The battery of a spraying drone, 6.6 kg, is lowered between two beams and rests there by its weight. One catch on the left beam must keep it from working upward in flight.

Measured from the middle of the beam's top face:

- The battery's flange passes 6.5 mm inboard, from the beam up to 3 mm. Above a 2 mm seam, its lid rises to 42 mm, where its side is 7.2 mm inboard.
- M4 tapped holes lie on the beam's centreline, 12 mm each way along it.
- Other parts on the beam leave 21 mm each way along it.

The catch must:

- engage by itself as the battery goes down, without dropping into the seam;
- open with one thumb while the other hand lifts;
- survive many changes a day, outdoors and wet, at 0 to 40 °C.

Yearly need: 10,000.

A catch that closes by itself and opens with a thumb can be a single spring arm with a barb, so there is no pivot or steel spring to corrode.

The arm stands beside the battery, 14 mm wide, and tapers from 3 mm at the foot to 2.2 mm at the lid's top. Its barb reaches 3 mm inboard and holds about 1.9 mm of the lid's edge. To let the flange by, it bends 2.6 mm over a free length of 39 mm: 1.5 x 3 x 2.6 / 39² = 0.8 % strain. Unfilled PA6 takes that repeatedly, better than a glass-filled grade. But sharp corners where the arm meets the foot would raise the strain there and could start a crack. So the outboard corner has a radius of 1.5 mm, half the arm's thickness. The inboard face is the one that stretches, and it runs down past the foot without a step, because the foot is set back 1.5 mm from it. A flush foot, being longer than the arm is wide, would still meet the arm's side edges in sharp corners on that face; set back, it leaves them only in the half that is compressed.

The barb is 4.5 mm tall, so it rides over the 2 mm seam. Its sloped top lets the battery push it aside. Above it a tab leans outboard for the thumb.

The barb clears the lid's top by 0.6 mm. The catch up to its barb and the lid are each about 40 mm tall and can come out of the mould 0.2 to 0.3 mm off, so with a gap of only 0.1 mm the barb might not close over a tall lid; 0.6 mm covers 0.3 mm on each. The battery can lift by this gap, at worst 1.2 mm, before the barb stops it.

The part is injection-moulded, parted on its middle plane, with a slide for the sole. Open slots in the foot take the screws. The upward force it holds is to be tested.

The model, in CadQuery:

```python
"""Battery catch."""

import math
import cadquery as cq

BEAM_Y = 152.5
BEAM_Z = (496, 546)
FOOT_SLOT = 12
BATTERY_Z = (350, 588)
BATTERY_WING = 146


def tan(degrees):
    return math.tan(math.radians(degrees))


def inset(corners, by):
    """The counterclockwise outline moved inward."""
    moved = []
    for a, b, c in zip(corners[-1:] + corners[:-1], corners, corners[1:] + corners[:1]):
        u, v = (b - a).normalized(), (c - b).normalized()
        moved.append(b + cq.Vector(-u.y - v.y, u.x + v.x, 0) * (by / (1 + u.dot(v))))
    return moved


def rounded(corners, index, radius, z):
    """The outline at height z with one corner rounded: its points, and the arc that follows point index."""
    points = [c + cq.Vector(0, 0, z) for c in corners]
    a, b, c = points[index - 1 : index + 2]
    u, v = (a - b).normalized(), (c - b).normalized()
    half = u.getAngle(v) / 2
    start, end = b + u * (radius / math.tan(half)), b + v * (radius / math.tan(half))
    middle = b + (u + v).normalized() * (radius / math.sin(half) - radius)
    return points[:index] + [start, end] + points[index + 1 :], cq.Edge.makeThreePointArc(start, middle, end)


def drafted(corners, index, radius, height, draft):
    """The outline extruded from z = 0, narrowing by the draft; its one rounded corner is an inner one."""
    by = height * tan(draft)
    low, low_arc = rounded(corners, index, radius, 0)
    high, high_arc = rounded(inset(corners, by), index, radius + by, height)
    faces = [cq.Face.makeRuledSurface(low_arc, high_arc)]
    for points, arc in ((low, low_arc), (high, high_arc)):
        edges = [
            arc if i == index else cq.Edge.makeLine(p, points[(i + 1) % len(points)])
            for i, p in enumerate(points)
        ]
        faces.append(cq.Face.makeFromWires(cq.Wire.assembleEdges(edges)))
    for i in range(len(low)):
        if i != index:
            j = (i + 1) % len(low)
            faces.append(cq.Face.makeFromWires(cq.Wire.makePolygon([low[i], low[j], high[j], high[i]], close=True)))
    return cq.Workplane(obj=cq.Solid.makeSolid(cq.Shell.makeShell(faces)))


def slotted_foot(y0, y1):
    """A foot on the beam, drawn across (x) and up (y), with a screw slot at each end (z)."""
    end = FOOT_SLOT + 4
    plan = (
        cq.Workplane("XZ")
        .polyline([(y0 + 0.3, -end), (y1 - 0.3, -end), (y1, 0), (y1 - 0.3, end), (y0 + 0.3, end), (y0, 0)])
        .close()
        .extrude(5, both=True)
    )
    side = (
        cq.Workplane("YZ")
        .polyline([(0, -end), (3.14, -end), (3.3, 0), (3.14, end), (0, end)])
        .close()
        .extrude(20, both=True)
    )
    slot = (
        cq.Workplane("XZ", origin=(0, -1, 0))
        .polyline([(-2.25, FOOT_SLOT - 2.5), (2.25, FOOT_SLOT - 2.5), (2.4, FOOT_SLOT + 5), (-2.4, FOOT_SLOT + 5)])
        .close()
        .extrude(-5)
        .edges("|Y and <Z")
        .fillet(2)
    )
    return plan.intersect(side).cut(slot).cut(slot.mirror("XY"))


back, top = BATTERY_WING + 0.4 - BEAM_Y, BATTERY_Z[1] - BEAM_Z[1] + 0.6  # the barb closes over a tall lid too

# spring arm with a thumb tab; its barb is taller than the lid's seam, and rides over it
outline = [
    (back, 0.2),
    (back + 6, 0.2),
    (back + 6, 3.2),
    (back + 3, 3.2),
    (back + 2.2, top),
    (back + 2.2, top + 6),
    (back + 6, top + 15),
    (back + 3.5, top + 16),
    (back - 3, top + 4.5),
    (back - 3, top),
    (back, top),
]
arm = drafted([cq.Vector(x, y, 0) for x, y in outline], 3, 1.5, 7, 1)

catch = arm.union(arm.mirror("XY"))
catch = catch.union(slotted_foot(back + 1.5, 12))  # set back, so that the arm's stretched side has no corner

result = catch
```
